This is the end piece of a thin water-driven muscle inside a heart simulator. It shuts the muscle's free end and ties it to the cords that hold the mitral valve.

Put z = 0 at the end of the muscle's fabric cover, which is 4 mm across there, with z pointing back along the muscle. The rubber tube inside, 3.2 mm in diameter, sticks out by 3 mm, to z = -3, and its open end has to be sealed. Four cords of 0.5 mm leave toward -z, two on each side.

The pull is 3 N in a normal beat and about 6 N at the relief pressure of 12 bar. A second muscle runs alongside, 10 mm away axis to axis, and the two must not touch. It lives in water-based mock blood. Two per heart, ten a year.

At ten a year, and at this size, resin printing is the simplest way to a tight plug with a blind socket and a cross hole in one piece. It prints socket upward.

The socket is 3.26 mm across and 3 mm deep, so the 3.2 mm tube slides in with a thin film of glue. The bond covers π x 3.2 x 3 = 30 mm²; 6 N on that is 0.2 MPa. The body is 5.6 mm across, which leaves a flat ring round the socket for the end of the 4 mm fabric cover, and over 4 mm of space to the other muscle's tip.

The cords pass through a 1.6 mm eye, 5.4 mm from the open face. That leaves 1.6 mm of solid resin between eye and socket, so the water stays in, and 1.8 mm beyond the eye to take the pull. The far edge is rounded by 1 mm, so that the leaflets don't rub on a corner. The cords turn toward the valve over the eye's two mouths; sharp mouths would chafe them through at every beat, so both are rounded by 0.5 mm. That rounding ends 1.3 mm from the tip's far end, which leaves 0.3 mm to the far edge's own; a far edge rounded by 1.5 mm would run into it.

CAD program (FreeCAD, mm):

```python
"""Papillary tip. Tube and sheath are glued to it; it shuts the muscle's end."""

import FreeCAD as App
import Part
from FreeCAD import Vector

FILAMENT = 3.2
TIP_D = 5.6
TIP_L = 8
TIP_SOCKET = 3
TIP_EYE = 2.6
X = Vector(1, 0, 0)

tip = Part.makeCylinder(TIP_D / 2, TIP_L, Vector(0, 0, -TIP_L))
tip = tip.makeFillet(1, [e for e in tip.Edges if e.CenterOfMass.z < -TIP_L + 0.01])
tip = tip.cut(Part.makeCylinder(FILAMENT / 2 + 0.03, TIP_SOCKET, Vector(0, 0, -TIP_SOCKET)))
# eye for the chordae
tip = tip.cut(Part.makeCylinder(0.8, 2 * TIP_D, Vector(-TIP_D, 0, TIP_EYE - TIP_L), X))
# the eye's mouths, which the chordae turn over
mouths = [e for e in tip.Edges if isinstance(e.Curve, Part.BSplineCurve)]
tip = tip.makeFillet(0.5, mouths)

result = tip
Part.show(result)
```
